The wrist body of a small robot, 1000 a year, tilts in a fork and carries the last reducer. Pitch axis y and tool axis x cross at the datum. The fork's cheeks are 60 mm apart, and its root is hollowed to radius 40 mm. At zero tilt a Ø3 gauge pin passes through the cheek on the -y side into the body, at x = -20.9, z = 20.9. At y = -15 the pitch reducer's output joins: Ø24 boss, four M3 on Ø18, inside a Ø40 case. A Ø3 pin, pressed into the body at x = 0, z = 9, clocks it. At y = 29 a bearing hub joins: Ø25 spigot, four M3 on Ø32. The tool reducer's Ø53 flange sits at x = 35.5, with four M3 on Ø46.5, and a cap closes the same bore at x = 62. Two mitre gears, Ø21.4, reach 20 mm out along +x and +y and mesh between. Air at 4 bar must pass from a Ø2.99 tube on y to another on x, both starting 2.5 mm from the datum. The tool loads the pitch axis with 9.8 Nm.

The seats for two reducers and a bearing hub must line up on two crossing axes. So the housing is milled from a block of 6061-T6 on three sides; a casting would leave little unmachined.

It is 58 mm wide, 1 mm clear of each cheek, and its back is rounded to 32 mm, 8 mm inside the fork's hollow. The nose is Ø57, and Ø56 over its last 5 mm, which leaves 2 and 1.5 mm of wall round the bore.

The gears run in a Ø24.4 room from the hub's side and a Ø22.5 passage from the nose. The pitch reducer's screws go in through the gear room, with their heads sunk in wells so that they stay below the teeth. That leaves 2.5 mm of metal under each head.

Where the axes meet, two Ø7 bosses stand up inside the gears. Each has a 2.96 mm reamed hole that grips its tube over 6 mm, and two small drillings join the tubes in the middle.

The part in CadQuery (millimetres):

```python
"""Wrist housing."""

import math
import cadquery as cq


def polar(radius, angle, centre=(0, 0)):
    return centre[0] + radius * math.cos(math.radians(angle)), centre[1] + radius * math.sin(math.radians(angle))


def ring(pcd, count, first=0, centre=(0, 0)):
    return [polar(pcd / 2, first + 360 * k / count, centre) for k in range(count)]


def on_x(x, spots):
    return [(x, y, z) for y, z in spots]


def on_y(y, spots):
    return [(x, y, z) for x, z in spots]


class CUP_11:
    flange_d, body_d, boss_d = 53, 40, 24
    body, flange = 19, 4
    case_pcd, case_screw, case_count = 46.5, 3, 4
    out_pcd, out_screw, out_count = 18, 3, 4
    pin = (0, 9)


FRONT = (1, 0, 0)
LEFT = (0, 1, 0)
RIGHT = (0, -1, 0)
CENTRE = [(0, 0)]
PITCH = {2.5: 0.45, 3: 0.5, 4: 0.7, 5: 0.8, 6: 1.0, 8: 1.0}  # M8 is the fine thread
CLEAR = {2.5: 2.9, 3: 3.4, 4: 4.5, 5: 5.5, 6: 6.6}
LEAD_IN = 0.5
CLOCK_PIN = (3, 8)
WRIST = 76
SMALL_ORIGIN_PIN = 3
OUTPUT_PILOT = 1.5
FORK_FLOOR = 34
WRIST_ORIGIN = polar(29.5, 135)
WRIST_SIDE = [(0, 0, 32), (34, -24, 5), (34, 24, 5)]
WRIST_HALF = 29
NOSE_D = 57
NOSE_START = 33
NOSE_FACE = 62
NOSE_RING_D, NOSE_RING = 56, 5  # the stepped ring behind the cap
J5_OUTPUT = CUP_11.body - FORK_FLOOR
FLANGE_T = 17.5
J6_OUTPUT = WRIST - FLANGE_T
J6_SEAT = J6_OUTPUT - CUP_11.body - CUP_11.flange
GEAR_ROOM, GEAR_PASSAGE, GEAR_FLOOR, SCREW_FLOOR, HUB_SPIGOT, HUB_PCD = 24.4, 22.5, 5.5, -12.5, 25, 32
AIR_TUBE = 3
AIR_BOSS_D = 7
AIR_BOSS_TOP = 8.5
TUBE_START = 2.5
TUBE_HOLE = AIR_TUBE - 0.04  # 0.03 under the ground tubes
# kind, spots, up, d, depth
WRIST_CUTS = {
    "reducer well": ("recess", on_y(-WRIST_HALF, CENTRE), RIGHT, CUP_11.body_d + 2, WRIST_HALF + J5_OUTPUT - OUTPUT_PILOT),
    "output seat": ("seat", on_y(J5_OUTPUT - OUTPUT_PILOT, CENTRE), RIGHT, CUP_11.boss_d, OUTPUT_PILOT),
    "output holes": ("drill", on_y(J5_OUTPUT, ring(CUP_11.out_pcd, CUP_11.out_count, 45)), RIGHT, CLEAR[CUP_11.out_screw], 4),
    "hub seat": ("seat", on_y(WRIST_HALF, CENTRE), LEFT, HUB_SPIGOT, 6.5),
    "hub threads": ("tap", on_y(WRIST_HALF, ring(HUB_PCD, 4, 45)), LEFT, 3, 7),
    "screw wells": ("flat drill", on_y(GEAR_FLOOR, ring(CUP_11.out_pcd, CUP_11.out_count, 45)), LEFT, 6.2, GEAR_FLOOR - SCREW_FLOOR),
    "output pin hole": ("ream", on_y(J5_OUTPUT, [CUP_11.pin]), RIGHT, CLOCK_PIN[0], 4.5),
    "origin hole": ("ream", on_y(-WRIST_HALF, [WRIST_ORIGIN]), RIGHT, SMALL_ORIGIN_PIN, 5),
    "cross tube hole": ("ream", on_y(AIR_BOSS_TOP, CENTRE), LEFT, TUBE_HOLE, AIR_BOSS_TOP - TUBE_START),
    "cross air way": ("blind drill", on_y(AIR_BOSS_TOP, CENTRE), LEFT, 2.5, AIR_BOSS_TOP + 1.5),
    "nose seat": ("seat", on_x(NOSE_FACE, CENTRE), FRONT, CUP_11.flange_d, NOSE_FACE - J6_SEAT),
    "gear passage": ("recess", on_x(J6_SEAT, CENTRE), FRONT, GEAR_PASSAGE, J6_SEAT - AIR_BOSS_TOP),
    "nose threads": ("tap", on_x(J6_SEAT, ring(CUP_11.case_pcd, CUP_11.case_count, 45)), FRONT, CUP_11.case_screw, 7),
    "nose tube hole": ("ream", on_x(AIR_BOSS_TOP, CENTRE), FRONT, TUBE_HOLE, AIR_BOSS_TOP - TUBE_START),
    "nose air way": ("blind drill", on_x(AIR_BOSS_TOP, CENTRE), FRONT, 2, AIR_BOSS_TOP),
}


def outline(plane, circles):
    """The outline of a ring of circles and their tangents, anticlockwise."""
    outs = []  # the angle at which each tangent touches its two circles
    for (ax, ay, ra), (bx, by, rb) in zip(circles, circles[1:] + circles[:1]):
        length = math.hypot(bx - ax, by - ay)
        outs.append(math.degrees(math.atan2(by - ay, bx - ax) + math.asin((ra - rb) / length)) - 90)
    wire = cq.Workplane(plane)
    for k, (x, y, r) in enumerate(circles):
        first = outs[k - 1]
        sweep = (outs[k] - first) % 360
        start = polar(r, first, (x, y))
        wire = wire.lineTo(*start) if k else wire.moveTo(*start)
        wire = wire.threePointArc(polar(r, first + sweep / 2, (x, y)), polar(r, first + sweep, (x, y)))
    return wire.close()


def rod_x(d, x0, x1):
    return cq.Workplane("YZ").workplane(offset=x0).circle(d / 2).extrude(x1 - x0)


def rod_y(d, y0, y1):
    return cq.Workplane("ZX").workplane(offset=y0).circle(d / 2).extrude(y1 - y0)


def turned(section):
    """A half section of corners (diameter, z), revolved about Z."""
    return cq.Workplane("XZ").polyline([(d / 2, z) for d, z in section]).close().revolve(360, (0, 0, 0), (0, 1, 0))


def cut_section(kind, d, depth):
    if kind == "tap":
        core, end = d - PITCH[d], depth + 3 * PITCH[d]
        return [(0, 0), (d, 0), (d, -depth), (core, -depth), (core, -end), (0, -end)]
    if kind == "ream":
        return [(0, 0), (d + 0.6, 0), (d, -0.3), (d, -depth), (d - 0.2, -depth), (d - 0.2, -depth - 0.7), (0, -depth - 0.7)]
    if kind == "seat":
        return [(0, 0), (d + 2 * LEAD_IN, 0), (d, -LEAD_IN), (d, -depth), (0, -depth)]
    return [(0, 0), (d, 0), (d, -depth), (0, -depth - 0.3 * d * (kind == "blind drill"))]


def machine(body, cuts):
    """Takes a table of round features out of the body."""
    for kind, spots, up, d, depth in cuts.values():
        tool = turned(cut_section(kind, d, depth)).val()
        for at in spots:
            body = body.cut(cq.Workplane(obj=tool.moved(cq.Location(cq.Plane(origin=at, normal=up)))))
    return body


nose_cone = turned(
    [(0, -40), (NOSE_D + 40, -40), (NOSE_D + 40, NOSE_START - 20), (NOSE_D, NOSE_START), (0, NOSE_START)]
).rotate((0, 0, 0), (0, 1, 0), 90)

part = (
    outline("XZ", WRIST_SIDE)
    .extrude(WRIST_HALF, both=True)
    .intersect(nose_cone)
    .union(rod_x(NOSE_D, NOSE_START, NOSE_FACE - NOSE_RING))
    .union(rod_x(NOSE_RING_D, NOSE_START, NOSE_FACE))
    .cut(rod_y(GEAR_ROOM, GEAR_FLOOR, WRIST_HALF))
    .cut(rod_x(GEAR_PASSAGE, GEAR_FLOOR, AIR_BOSS_TOP))
    .union(rod_y(AIR_BOSS_D, GEAR_FLOOR, AIR_BOSS_TOP))
    .union(rod_x(AIR_BOSS_D, GEAR_FLOOR, AIR_BOSS_TOP))
)

result = machine(part, WRIST_CUTS)
```
